The toe of a toy robot's boot rests on free-running rollers, while driven wheels at the heel push it along. Two of these parts stand side by side on one pin in each boot.

- Pin: fixed steel, 2 mm, with its axis 6 mm above the floor.
- Opening in the sole: 25 mm along the pin for both parts together, at least 12.9 mm across it.
- Each turns at its own speed when the boot steers.
- Load: the whole robot, 12 N, may rest on one of them.
- Travel at 0.22 m/s on smooth indoor floors, without lubrication.
- Volume: 240,000 a year.

The axle height fixes the diameter at 12 mm, which leaves at least 0.4 mm before and behind in the opening. At 12 mm wide, two rollers fill 24 of the 25 mm and still turn freely.

They run dry on steel, which suits acetal. The bore's draft lets only its middle touch the pin at first. Once 0.03 mm has worn off its radius there, 6 mm of its length bears, and the load gives 12 / (2 x 6) = 1 MPa. At about 350 rpm the rubbing speed is only 37 mm/s, which makes 0.04 MPa m/s where dry acetal stands about 0.1, so no bearing or bush is needed.

A solid roller would sink as it cooled. I core it from both ends, leaving a rim 1.25 to 1.5 mm thick, a hub and a 1.6 mm web in the middle. The mould parts at mid-width, so the tread falls away by 0.15 mm in radius toward each end for draft. The bore is 2.2 mm in the middle and opens slightly outward for the same reason.

CAD program (FreeCAD, mm):

```python
"""Roller."""

import FreeCAD as App
import Part
from FreeCAD import Vector

ROLLER_RADIUS = 6
ROLLER_WIDTH = 12
RUNNING = 2.2


def turned(profile):
    """A profile (radius, along) revolved about the z axis."""
    points = [Vector(r, 0, z) for r, z in profile]
    face = Part.Face(Part.makePolygon(points + points[:1]))
    return face.revolve(Vector(0, 0, 0), Vector(0, 0, 1), 360)


def make_roller():
    half = ROLLER_WIDTH / 2
    end = [(ROLLER_RADIUS - 0.15, half), (ROLLER_RADIUS - 1.4, half), (ROLLER_RADIUS - 1.5, 0.8), (2.5, 0.8), (2.4, half), (RUNNING / 2 + 0.06, half)]
    return turned([(ROLLER_RADIUS, 0), *end, (RUNNING / 2, 0), *((r, -z) for r, z in reversed(end))])


result = make_roller()
Part.show(result)
```
